Design the floor between a servo's gears and its motor. Datum: the joint with the cover above, plan centre. The case is 23 x 12 mm; the storey below starts at z = -4.3 mm, its chamber 9.7 mm wide from x = 0.9 to 8.5, but for a 1.3 mm rib on each long wall at x = 5.8.

On y = 0 you hold:
- x = -5.6: motor front at z = -1.7, 10 mm across, nose 3.5 x 0.5 mm; its 3.21 mm pinion enters from below.
- x = -0.05: a 1.2 mm gear pin, pressed into a boss of the cover before the deck goes on, foot at z = -1.6. Its lowest gear, 9.03 mm across, starts at z = -0.58.
- x = 5.8: a bush, 3 mm across, 2 mm long, top at z = -0.85. Through it the output's 1.485 mm tail runs down into a potentiometer, 8.8 mm across and 7.9 mm over its two flats, which face the long sides; front at z = -3.4.

The cover has four pockets, 0.9 x 1.7 x 1.8 mm, at x = ±10.9, y = ±2. Screws of 1.2 mm pass at x = ±10.2, y = ±4.7. The bush takes 13 N sideways and 50 N down; the pin, 8 N. Volume: 20,000 yearly.

Three centres have to sit in one piece, so I mould it in PA6-GF30, with the seats formed by the tool. The floor is 0.85 mm thick. A pad raises the pin's thrust face to z = -0.65, 0.07 mm under the gear.

The bush has a 2.97 mm seat in a 4.8 mm boss, with a 0.55 mm ledge beneath for the 50 N. Two cross ribs brace that boss and seat the potentiometer; side ribs key its flats with 0.1 mm each side. Another rib runs from under the pin to the boss.

The nose hole is 3.55 mm, so it centres the motor and still lets the pinion through. Tongues of 0.8 x 1.6 mm enter the cover's pockets with 0.05 mm of play all round and stand 1.6 mm high, to align the deck before the pin engages. Below, the side ribs run on 0.6 mm as lugs into the chamber.

The part in build123d (millimetres):

```python
"""Gear deck."""

import math
from build123d import *

CASE_L = 23
CASE_W = 12
CASE_R = 0.9
DECK_H = 4.3
DRAFT = 0.5
WALL = 0.85
LEAD_IN = 0.2
TONGUE_PITCH, TONGUE_SIZE, TONGUE_H, LIP_PLAY = (21.8, 4), (0.8, 1.6), 1.6, 0.05  # four tongues clock the deck in the cover before the gear pin enters
RIB_X, RIB_PITCH, RIB_T, LIP_H, LUG_PLAY = 4.5, 2.6, 0.7, 0.6, 0.1  # three ribs a side run on as lugs into the middle case
INSIDE_R = 0.25  # in the mouldings' corners
SCREW_X, SCREW_Y = 10.2, 4.7
SCREW_HOLE = 1.4
MODULE = 0.3
MOTOR_TEETH, FIRST_TEETH, PINION_TEETH, WHEEL_TEETH = 8, 29, 9, 30
OUTPUT_X = 5.8
PIN_X = OUTPUT_X - MODULE * (PINION_TEETH + WHEEL_TEETH) / 2
MOTOR_X = PIN_X - MODULE * (MOTOR_TEETH + FIRST_TEETH) / 2
BREAK = 0.1
DECK_FLOOR, THRUST_Z = -0.85, -0.65  # both stacks stand on the deck: the output's on the bush in its floor, the gear pin's on a pad
PIN_D = 1.2
PIN_PRESS = 0.012  # tight at both ends: it stands on the floor of the cover's boss, over a rib of the deck
BUSH_D = 3
BUSH_L = 2
BUSH_PRESS = 0.03
MOTOR_D = 10
MOTOR_Z = -1.7
MOTOR_NOSE_D = 3.5
POT_Z = -3.4
DECK_WALL, DECK_POST_R = 1.15, 1.55
THRUST_D, PIN_STOP = 2.4, (3.8, 1.6, 0.8)  # the pad round the gear pin, and the rib under its end
BUSH_BOSS_D, TAIL_HOLE = 4.8, 1.8
SEAM_CHAMFER = 0.12
CHAMBER_WALL = 1.15
CHAMBER_W = CASE_W - 2 * CHAMBER_WALL
UP = (Align.CENTER, Align.CENTER, Align.MIN)
SCREWS = [(x * SCREW_X, y * SCREW_Y) for x in (-1, 1) for y in (-1, 1)]


def corner_posts(radius):
    """The four corners of the case, out to a radius round each screw."""
    with BuildSketch() as posts:
        with GridLocations(2 * (SCREW_X + radius), 2 * (SCREW_Y + radius), 2, 2):
            RectangleRounded(4 * radius, 4 * radius, radius)
    return posts.sketch


def ribs(depth=RIB_T):
    """The ribs on the side walls, whose ends enter the chamber of the middle case."""
    with BuildSketch() as plan:
        with Locations((RIB_X, 0)):
            with GridLocations(RIB_PITCH, CHAMBER_W - 2 * (LUG_PLAY + RIB_T) + depth, 3, 2):
                Rectangle(RIB_T, depth)
    return plan.sketch


def tongues(play=0):
    """On the deck's two end rims; with play, their pockets in the cover, which open into the gear room."""
    depth, length = TONGUE_SIZE
    with BuildSketch() as plan:
        with GridLocations(*TONGUE_PITCH, 2, 2):
            Rectangle(depth + 2 * play, length + 2 * play)
    return plan.sketch


def room_plan(wall, post_r, width=CASE_W):
    """The inside of a storey of the case."""
    r = 2 * INSIDE_R
    with BuildSketch() as room:
        Rectangle(CASE_L - 2 * (wall + r), width - 2 * (wall + r))
        add(corner_posts(post_r + r), mode=Mode.SUBTRACT)
        offset(amount=r)
    return room.sketch


def drafted(plan, z0, z1, end_r=0):
    """A prism on a plan at z0, which narrows by the draft toward z1, and may be rounded there."""
    with BuildPart() as prism:
        with BuildSketch(Plane.XY.offset(z0)):
            add(plan)
        extrude(amount=z1 - z0)
        draft(prism.faces().filter_by(Plane.XY, reverse=True), Plane.XY.offset(z0), math.copysign(DRAFT, z1 - z0))
        if end_r:
            fillet(prism.edges().group_by(Axis.Z)[-1 if z1 > z0 else 0], end_r)
    return prism.part


def case_plan(width=CASE_W):
    with BuildSketch() as plan:
        RectangleRounded(CASE_L, width, CASE_R)
    return plan.sketch


with BuildPart() as deck:
    add(drafted(case_plan(), -DECK_H, 0))
    chamfer(deck.edges().group_by(Axis.Z)[-1], SEAM_CHAMFER)
    # room for the motor's front and, between keying ribs, for the potentiometer
    add(drafted(room_plan(DECK_WALL, DECK_POST_R), -DECK_H, MOTOR_Z, INSIDE_R), mode=Mode.SUBTRACT)
    with BuildSketch(Plane.XY.offset(-DECK_H)):
        add(ribs(2 * RIB_T))
    extrude(amount=DECK_H + MOTOR_Z)
    # the bush's boss, two cross ribs that brace it and seat the potentiometer, and the rib under the gear pin
    with BuildSketch(Plane.XY.offset(POT_Z)):
        with Locations((OUTPUT_X, 0)):
            Circle(BUSH_BOSS_D / 2)
            with GridLocations(RIB_PITCH, 0, 2, 1):
                Rectangle(RIB_T, CHAMBER_W)
    extrude(amount=MOTOR_Z - POT_Z)
    with Locations((PIN_X, 0, MOTOR_Z)):
        Box(*PIN_STOP, align=(Align.MIN, Align.CENTER, Align.MAX))
    with Locations((MOTOR_X, 0, -DECK_H)):
        Cone(MOTOR_D / 2 + 2 * LIP_PLAY, MOTOR_D / 2 + LIP_PLAY, DECK_H + MOTOR_Z, align=UP, mode=Mode.SUBTRACT)
    with BuildSketch(Plane.XY.offset(-DECK_H)):
        add(ribs())
    extrude(amount=-LIP_H)
    chamfer(deck.edges().group_by(Axis.Z)[0], LEAD_IN)
    # the gears' floor, and the tongues that enter the cover
    with BuildSketch():
        add(room_plan(WALL, DECK_POST_R))
    extrude(amount=DECK_FLOOR, mode=Mode.SUBTRACT)
    with BuildSketch(Plane.XY.offset(DECK_FLOOR)):
        add(tongues())
    extrude(amount=TONGUE_H - DECK_FLOOR)
    chamfer(deck.edges().group_by(Axis.Z)[-1], LEAD_IN)
    # thrust face and socket of the gear pin
    with Locations((PIN_X, 0, DECK_FLOOR)):
        Cylinder(THRUST_D / 2, THRUST_Z - DECK_FLOOR, align=UP)
    with Locations((PIN_X, 0, THRUST_Z)):
        CounterSinkHole((PIN_D - PIN_PRESS) / 2, PIN_D / 2 + BREAK, THRUST_Z - MOTOR_Z, 90)
    # seats of the bush and of the motor's nose, and the screw holes
    with Locations((OUTPUT_X, 0, DECK_FLOOR)):
        CounterSinkHole((BUSH_D - BUSH_PRESS) / 2, BUSH_D / 2 + BREAK, BUSH_L, 60)
        Hole(TAIL_HOLE / 2)
    with Locations((MOTOR_X, 0, MOTOR_Z)):
        nose = (MOTOR_NOSE_D + LIP_PLAY) / 2
        Cylinder(nose, -MOTOR_Z, align=UP, mode=Mode.SUBTRACT)
        Cone(nose + LEAD_IN, nose, LEAD_IN, align=UP, mode=Mode.SUBTRACT)
    with Locations(*SCREWS):
        Hole(SCREW_HOLE / 2)

result = deck.part
```
